- A matrix tray of loose chips must lie at a fixed height in a placement machine, held at its four corners. This part holds one corner.
- Tray: 136 × 200 × 7 mm, corner radius 3, under 1 kg when full. It is lifted out by hand.
- Datum: top of an adjustable finger, 11 mm wide, at the centre of its screw hole, which is 6 mm from the finger's tip. An M3 screw comes up through the finger and stands 6.5 mm above it.
- The tray's underside lies 11 mm above the datum. The hole's centre is 2 mm inside both edges of the tray.
- Nothing may rise above the tray's top, 18 mm above the datum, since nozzles pass there.
- 1,200 a year, indoors.

The post needs a level seat, two walls that locate a corner and a thread below. All three fit in a 12 mm round bar of aluminium, 15 mm long.

A square notch is milled from the top down to 11 mm, the height of the tray. Its walls stand 2 mm behind the axis, where the tray's edges come, and their inner corner has a radius of 3 like the tray's. The walls rise 4 mm beside the tray and end 3 mm below its top, out of the nozzles' way. They are up to 4 mm thick, plenty for a tray placed by hand.

The M3 thread is 7.5 deep for 6.5 of screw. Its tap drill ends at 9, so 2 mm of metal remains under the seat.

Round bar suits the job because the post can be turned to the tray's corner before its screw is tightened, whatever the angle of the finger. It is faced, notched and tapped in a collet.

The part in build123d (millimetres):

```python
"""Tray post. A corner of the chip tray lies in its notch, at the height that the nozzles reach."""

import math
from build123d import *

CHIP_TRAY_UP = 16
FINGER = (62, 11, 5)
TRAY_POST_D, TRAY_POST_LIP, TRAY_CORNER = 12, 4, 2
PITCH = {2: 0.4, 3: 0.5, 4: 0.7, 5: 0.8, 6: 1, 8: 1.25, 10: 1.5}
CUT = Mode.SUBTRACT
ACROSS = {"X": Plane.YZ, "Y": Plane.XZ, "Z": Plane.XY}  # outlines and spots are (y, z), (x, z) and (x, y)


def across(axis, at):
    """The sketch plane square to an axis, at that coordinate."""
    return ACROSS[axis].offset(-at if axis == "Y" else at)


def outline(corners):
    """A face through corners (u, v) or (u, v, radius)."""
    face = Face(Wire.make_polygon([c[:2] for c in corners]))
    for u, v, radius in (c for c in corners if len(c) == 3):
        face = face.fillet_2d(radius, [min(face.vertices(), key=lambda p: math.hypot(p.X - u, p.Y - v))])
    return face


def oblong(u, v, w, h, radius=0):
    return [(u + a * w / 2, v + b * h / 2, radius)[: 3 if radius else 2] for a, b in ((-1, -1), (1, -1), (1, 1), (-1, 1))]


def prism(axis, corners, start, end, mode=Mode.ADD):
    face = corners if isinstance(corners, Face) else outline(corners)
    extrude(across(axis, start).location * face, amount=end - start, dir=[float(axis == a) for a in "XYZ"], mode=mode)


def rounds(axis, spots, d, start, end, mode=Mode.ADD):
    with Locations(across(axis, (start + end) / 2)), Locations(*[tuple(spot) for spot in spots]):
        Cylinder(d / 2, abs(end - start), mode=mode)


def holes(axis, spots, d, start, end):
    rounds(axis, spots, d, start, end, CUT)


def tapped(axis, spots, m, face, depth):
    """Blind threads, with the tap drill three pitches deeper."""
    holes(axis, spots, m, face, face + depth)
    holes(axis, spots, round(m - PITCH[m], 1), face, face + depth + math.copysign(3 * PITCH[m], depth))


TRAY_POST_SEAT = CHIP_TRAY_UP - FINGER[2]

top = TRAY_POST_SEAT + TRAY_POST_LIP
with BuildPart() as part:
    rounds("Z", [(0, 0)], TRAY_POST_D, 0, top)
    prism("Z", oblong(10 - TRAY_CORNER, 10 - TRAY_CORNER, 20, 20, 3), TRAY_POST_SEAT, top, CUT)
    tapped("Z", [(0, 0)], 3, 0, 7.5)

result = part.part
```
